A folded board tray has four upright corners where separate walls meet at 90°. Please design the piece that ties one such corner from outside; 800,000 are needed a year.

Heights are from the tray's underside. The walls are 1.0 mm thick, straight from 2.0 mm up, and end at 50.68 mm. Below 2.0 mm they curve into the floor. At the corner, one wall covers the other's end but stops 0.4 mm short of its outer face, so there is a small notch and no sharp edge.

A smooth 0.1 mm paper skin is glued over everything afterwards and folds over the top edge. Your piece may raise the surface by no more than 0.1 mm.

If a full box lies on its side, its contents push one wall out with 2.8 N, shared by two corners. The folds also try to spring open, by an amount not yet measured. Service is from -196 to +40 °C, with damp.

Tension round the corner is the job, so a thin glued strip is enough. I use 60 g/m² kraft tape, 0.07 mm thick, which stays inside the 0.1 mm step. It is cut to length from a 25 mm roll and folded once, so nothing is wasted.

The tape reaches 12.6 mm along each wall. It is 48.6 mm long, from 2.0 to 50.6 mm up: it starts where the wall becomes straight and stops 0.08 mm below the edge, out of the skin's top fold. The bend is 0.4 mm outside and 0.33 mm inside, which the notch accepts.

With 1.4 N at a corner, the tape carries 1.4 / (48.6 × 0.07) = 0.4 N/mm². The shorter glued leg, about 11.5 mm, sees 1.4 / (11.5 × 48.6) = 0.0025 N/mm² in shear. Both are very low, which leaves room for the springback, still to be tested.

The model, in build123d:

```python
"""Base stay. z = 0 is its lower end, 2.0 mm above the tray's underside; its outside faces meet on the z axis."""

from math import pi
from build123d import *

BOX_HEIGHT = 52
BOARD = 1.0  # brown recycled board
PAPER = 0.1  # wrap
TAPE, TAPE_WIDTH = 0.07, 25  # roll of stay tape, 60 g/m2
LAP_FOLD = 0.5  # outside radius round an upright corner
RIM_FOLD = 2 * PAPER  # outside radius over the rim; laps and stays run up to it
STAY_FOLD = LAP_FOLD - PAPER
STAY_LEG = TAPE_WIDTH / 2 + STAY_FOLD - pi / 4 * (STAY_FOLD - TAPE / 2)
CORE_FOLD = 2 * BOARD  # outside radius of the curve from the tray's wall into its floor
WRAP_FOLD = CORE_FOLD + PAPER  # the wrap lies tight on it
FLOOR = PAPER + BOARD
BASE_HEIGHT = BOX_HEIGHT - FLOOR  # the lid's board lands on the base rim


def folded(points, radius, thickness=PAPER):
    """Section of folded paper: its outside runs through the points, turning left."""
    with BuildSketch() as section:
        with BuildLine():
            FilletPolyline(*points, radius=radius)
            offset(amount=thickness, side=Side.LEFT)
        make_face()
    return section.sketch


height = BASE_HEIGHT

with BuildPart() as tape:
    with BuildSketch():
        add(folded([(0, -STAY_LEG), (0, 0), (-STAY_LEG, 0)], STAY_FOLD, TAPE))
    extrude(amount=height - WRAP_FOLD - RIM_FOLD)

result = tape.part
```
